Four of these fix the legs to the underside of a drone's hub. Datum: the point where the leg's axis meets the plate's outer face; y outboard, z away from the plate, mm.

- Leg: drawn tube, 16 ±0.1 outside, leaning 20° outboard. Its end sits 5 from the datum along its axis.
- M3 screws come through the plate at (±13.5, −3.5) and (0, 16), and reach 7 past its face.
- Load in a 3 g landing: 110 N along z on the foot, 159 outboard.
- A dealer must be able to pull out a bent leg and fit a new one.
- Outdoors, with mud and wet grass.
- 800 a year.

The foot's load tries to tip the socket over its outboard edge. That edge is at y = 20, so 110 N × 139 mm = 15.3 N·m pulls on the two inboard screws, 23.5 mm away: about 330 N each. The 6 mm flange gives them a full depth of M3 thread.

It is milled from 6061-T6, with the part tilted by 20° to bore the cup. The cup is 20 mm outside and takes 29 mm of tube. Its 16.15 mm bore admits the thickest tube.

To grip the thinnest one, a 1.5 mm slit runs 21 mm down the cup, and an M2.5 screw through a lug draws it shut. A 3 mm drilled eye just above the flange ends the slit. It lets the cup close without overstraining the metal there, and open again when the screw is slackened, so a bent leg comes out.

The model, in FreeCAD:

```python
"""Strut socket."""

import math
import FreeCAD as App
import Part
from FreeCAD import Vector

M3 = 3
M25 = 2.5
M25_CLEAR = 2.7
LEAD_IN = 0.5  # mouths of the tube bores
LEG_PLAY = 0.15
CLAMP_HALF = 5
CLAMP_ROUND = 1.5
SLIT_W = 1.5
SLIT_EYE = 3
LEG_D = 16
SPLAY = 20
CUP_D, CUP_L, CUP_SEAT, FLANGE_T = 20, 34, 5, 6
FLANGE_HOLES, FLANGE_EAR, FLANGE_BACK = [(-13.5, -3.5), (13.5, -3.5), (0, 16)], 4, 11
CUP_CLAMP_L, CUP_CLAMP_TOP, CUP_CLAMP_Y = 7, 15.3, 12.3
CUP_EYE = 14.5  # the slit runs down to a drilled eye just above the flange
CUP_CLAMP_Z = CUP_L - CUP_CLAMP_L / 2
LEAN = App.Placement(Vector(0, 0, 0), App.Rotation(Vector(1, 0, 0), -SPLAY))


def belt(circles):
    """The outline drawn taut round circles (x, y, radius), which are given anticlockwise."""
    spans = []
    for (x0, y0, r0), (x1, y1, r1) in zip(circles, circles[1:] + circles[:1]):
        way = Vector(x1 - x0, y1 - y0, 0)
        angle = math.atan2(way.y, way.x) - math.acos((r0 - r1) / way.Length)
        out = Vector(math.cos(angle), math.sin(angle), 0)
        spans.append((Vector(x0, y0, 0) + out * r0, Vector(x1, y1, 0) + out * r1, out))
    edges = []
    for k, (start, end, out) in enumerate(spans):
        following, _, next_out = spans[(k + 1) % len(spans)]
        x, y, r = circles[(k + 1) % len(circles)]
        crown = Vector(x, y, 0) + (out + next_out).normalize() * r
        edges.append(Part.LineSegment(start, end).toShape())
        edges.append(Part.Arc(end, crown, following).toShape())
    return Part.Face(Part.Wire(edges))


def tube_seat(bore, depth):
    """The room of a tube's bore with its lead-in, from z = 0 down."""
    r = bore / 2
    room = Part.makeCylinder(r, depth - LEAD_IN, Vector(0, 0, -depth))
    mouth = Part.makeCone(r, r + LEAD_IN, LEAD_IN, Vector(0, 0, -LEAD_IN))
    return room.fuse(mouth)


def clamp_lug(top, length):
    """The lug that a clamp screw draws shut, from z = 0 up."""
    lug = Part.makeBox(2 * CLAMP_HALF, top, length, Vector(-CLAMP_HALF, 0, 0))
    corners = [e for e in lug.Edges if e.BoundBox.ZLength > length / 2 and e.CenterOfMass.y > top / 2]
    return lug.makeFillet(CLAMP_ROUND, corners)


def keyhole(eye, mouth, depth):
    """A clamp's slit, from its mouth to the drilled eye that ends it."""
    slit = Part.makeBox(SLIT_W, depth, mouth - eye, Vector(-SLIT_W / 2, 0, eye))
    return slit.fuse(Part.makeCylinder(SLIT_EYE / 2, depth, Vector(0, 0, eye), Vector(0, 1, 0)))


def flange_outline():
    left, right, outer = [(x, y, FLANGE_EAR) for x, y in FLANGE_HOLES]
    foot = (0, FLANGE_T * math.tan(math.radians(SPLAY)), FLANGE_BACK)
    return belt([left, foot, right, outer])


# The cup is drawn upright, then leaned over and trimmed at the top of the flange
cup = Part.makeCylinder(CUP_D / 2, CUP_L)
cup = cup.fuse(clamp_lug(CUP_CLAMP_TOP, CUP_CLAMP_L).translated(Vector(0, 0, CUP_L - CUP_CLAMP_L)))
cup = cup.transformed(LEAN.toMatrix())
cup = cup.cut(Part.makeBox(100, 100, 100, Vector(-50, -50, FLANGE_T - 100)))
socket = cup.fuse(flange_outline().extrude(Vector(0, 0, FLANGE_T))).removeSplitter()

rooms = [
    tube_seat(LEG_D + LEG_PLAY, CUP_L - CUP_SEAT).translated(Vector(0, 0, CUP_L)),
    keyhole(CUP_EYE, CUP_L, CUP_CLAMP_TOP),
]
for d, side in ((M25_CLEAR, 1), (M25, -1)):
    rooms.append(Part.makeCylinder(d / 2, CLAMP_HALF, Vector(0, CUP_CLAMP_Y, CUP_CLAMP_Z), Vector(side, 0, 0)))
for room in rooms:
    socket = socket.cut(room.transformed(LEAN.toMatrix()))

for x, y in FLANGE_HOLES:
    socket = socket.cut(Part.makeCylinder(M3 / 2, FLANGE_T, Vector(x, y, 0)))

result = socket.removeSplitter()
Part.show(result)
```
